At the end away from the motor, a linear slide needs a piece that joins its two 30 mm guide shafts and supports the tail of the ball screw. Take the inner face and the screw's axis as datum. The shafts lie 50 mm to each side, level with the screw, and end 28 mm behind the face; they must come loose for alignment. A 32 x 10 mm ball bearing on the screw starts 4 mm behind the face, and the screw ends at 17 mm. The screw grows about 0.14 mm as it warms.

A stop post with an M6 stud, 10 mm long, stands on the inner face 22.5 mm below the axis and may take 2 kN. A 3 mm bellows frame lies on the same face, with M3 threads 86 mm to each side. The bed is 44 mm below the axis and the payload passes 34 mm above. Plan for 500 a year.

The piece is a plain plate, 180 x 61 x 28 mm, milled from 6061-T6 flat bar. Its thickness matches the shafts, and leaves 2 mm of wall on each side of the 24 mm bores for the clamp screws' heads.

The bearing seat is 32 mm and blind, 19 mm deep. The outer race can slide in it, with 2 mm free beyond the screw's end, and the 9 mm left behind keeps dirt out.

Each shaft seat is slit to the side by 2 mm and closed with an M14 screw, so it opens again for alignment. The slits come last, when the bores are finished. The post's M6 thread is 12 mm deep and leaves 3.5 mm to the bearing seat. Holes for the frame's M3 screws run right through, with 6 mm deep counterbores, so a 25 mm screw ends flush in the 3 mm frame.

The part in CadQuery (millimetres):

```python
"""Far block."""

import math
import cadquery as cq

WIDTH = 180
SHAFT_D, SHAFT_Y = 30, 50
EDGE = 0.5  # chamfer on outer edges and at the mouths of bores
SINK = 0.3  # countersink at the mouths of tapped holes
PITCH = {3: 0.5, 4: 0.7, 6: 1, 8: 1.25, 12: 1.75, 14: 2}  # ISO metric coarse
CORE = {3: 2.5, 4: 3.3, 6: 5, 8: 6.8, 12: 10.2, 14: 12}
CLEAR = {3: 3.4, 4: 4.5, 8: 9, 14: 15}
DRILL_POINT = 140
SIDES = (-1, 1)
BLOCK_H = 61
FAR_T = 28
SLIT = 2
CLAMP = 14
CLAMP_Y = 75
CLAMP_BORE = 24
CLAMP_SINK = 15
FAR_CLAMP_X = 14
FRAME_Y = 86  # screws of the bellows' frames
FRAME_SCREW = 3
FAR_SCREW_BORE = 6
FAR_SCREW_SINK = 6
STOP_Z = -22.5
STOP_STUD = 6
STOP_TAP = 12
FLOAT_D = 32
FLOAT_BORE_L = 19


def drill_depth(d, thread_length):
    """A blind tapped hole is drilled three pitches deeper than its thread."""
    return thread_length + 3 * PITCH[d]


block = (
    cq.Workplane("XY")
    .box(FAR_T, WIDTH, BLOCK_H, centered=(False, True, True))
    .edges()
    .chamfer(EDGE)
)

# Inner face: shaft seats, frame screws, floating bearing and stop
block = (
    block.faces("<X")
    .workplane(origin=(0, 0, 0))
    .pushPoints([(side * SHAFT_Y, 0) for side in SIDES])
    .cskHole(SHAFT_D, SHAFT_D + 2 * EDGE, 90)
    .pushPoints([(side * FRAME_Y, 0) for side in SIDES])
    .cskHole(CLEAR[FRAME_SCREW], CLEAR[FRAME_SCREW] + 2 * SINK, 90)
    # The floating bearing's outer race is free to slide in this seat
    .pushPoints([(0, 0)])
    .cskHole(FLOAT_D, FLOAT_D + 2 * EDGE, 90, depth=FLOAT_BORE_L)
    .pushPoints([(0, STOP_Z)])
    .cskHole(STOP_STUD, STOP_STUD + 2 * SINK, 90, depth=STOP_TAP)
)

# The stop's core hole ends in the drill's point
core_r = CORE[STOP_STUD] / 2
core_l = drill_depth(STOP_STUD, STOP_TAP)
point_l = core_r / math.tan(math.radians(DRILL_POINT / 2))
core = (
    cq.Workplane("XY", origin=(0, 0, STOP_Z))
    .polyline([(0, 0), (0, core_r), (core_l, core_r), (core_l + point_l, 0)])
    .close()
    .revolve(360, (0, 0, 0), (1, 0, 0))
)
block = block.cut(core)

# Outer face: bores for the heads of the frame screws
block = (
    block.faces(">X")
    .workplane(origin=(0, 0, 0))
    .pushPoints([(side * FRAME_Y, 0) for side in SIDES])
    .hole(FAR_SCREW_BORE, FAR_SCREW_SINK)
)

# Clamp screws across the slits
tops = [(0, side * CLAMP_Y) for side in SIDES]
block = (
    block.faces(">Z")
    .workplane(origin=(FAR_CLAMP_X, 0, 0))
    .pushPoints(tops)
    .cskHole(CLAMP_BORE, CLAMP_BORE + 2 * SINK, 90, depth=CLAMP_SINK)
    .pushPoints(tops)
    .hole(CLEAR[CLAMP], (BLOCK_H + SLIT) / 2)
    .pushPoints(tops)
    .hole(CLAMP)
)

# Each shaft seat is slit to the side
slits = (
    cq.Workplane("YZ")
    .pushPoints([(side * (SHAFT_Y + WIDTH / 2) / 2, 0) for side in SIDES])
    .rect(WIDTH / 2 - SHAFT_Y, SLIT)
    .extrude(FAR_T)
)

result = block.cut(slits)
```
